This is the lower half of the block that grips the hose of a dental foot control. Datum: the hose axis, at the rear face of the block. The base plate is 21 mm below the axis. The hose is corrugated, 26 mm over the ribs, 22 in the grooves, with a 6.5 mm pitch; a groove falls at the rear face. A matching upper half closes on the level of the axis.

Two 9 mm metal columns stand on the base 24 mm ahead of the rear face and 20 mm either side of the axis. They carry the handle above, and locate both halves. The block fills a shell opening 78.6 mm wide, with a gap of 1 to 2 mm each side. Someone will lift the whole control by its hose, which is 21 N. One per control, 500 a year.

The hose has to be held by its ribs, because friction alone on soft PVC would creep. A lip 1.5 mm thick with a 23.2 mm bore stands in the groove at the rear face and overlaps the ribs by 1.4 mm all round. Ahead of it, a 25.7 mm bore pinches the 26 mm ribs lightly, so the hose doesn't rattle or turn. Shared with the upper half, 21 N is a small load for that lip.

I mill it from acetal, which needs no coating on a wet floor; 500 a year doesn't justify a mould. The body is 76 mm wide, leaving 1.3 mm each side in the opening, and 31 mm long. The column holes are 9.2 mm, so the columns locate the saddle without loading it. Two pockets cut from the parting face take out weight and leave a 3 mm floor and 2.5 mm outer walls.

The part in FreeCAD (millimetres):

```python
"""Hose saddle."""

import FreeCAD as App
import Part
from FreeCAD import Vector

FOOT_H = BASE_T = 3
DECK = FOOT_H + BASE_T
HOSE_Z = 27
CLAMP_X = -109
CLAMP_L = 31
CLAMP_W = 76
CLAMP_BORE, CLAMP_NECK, CLAMP_LIP = 25.7, 23.2, 1.5  # the bore pinches the ribs of the hose, and the lip stands in a groove
CLAMP_POCKET, CLAMP_FLOOR = (24, 9, 31, 3.5), 3  # lightening pockets in the parting face: length, width, y, corner radius
HANDLE_SCREWS = [(-85, s * 20) for s in (-1, 1)]
COLUMN_D = 9
height = HOSE_Z - DECK

half = Part.makeBox(CLAMP_L, CLAMP_W, height, Vector(0, -CLAMP_W / 2, -height))

cuts = [
    Part.makeCylinder(CLAMP_NECK / 2, CLAMP_LIP, Vector(0, 0, 0), Vector(1, 0, 0)),
    Part.makeCylinder(CLAMP_BORE / 2, CLAMP_L, Vector(CLAMP_LIP, 0, 0), Vector(1, 0, 0)),
]

length, width, pocket_y, radius = CLAMP_POCKET
for s in (-1, 1):
    corner = Vector((CLAMP_L - length) / 2, s * pocket_y - width / 2, CLAMP_FLOOR - height)
    pocket = Part.makeBox(length, width, height - CLAMP_FLOOR, corner)
    upright = [e for e in pocket.Edges if e.BoundBox.ZLength > height / 2]
    cuts.append(pocket.makeFillet(radius, upright))

for x, y in HANDLE_SCREWS:
    cuts.append(Part.makeCylinder(COLUMN_D / 2 + 0.1, 2 * height, Vector(x - CLAMP_X, y, -1.5 * height)))

for tool in cuts:
    half = half.cut(tool)

result = half.removeSplitter()
Part.show(result)
```
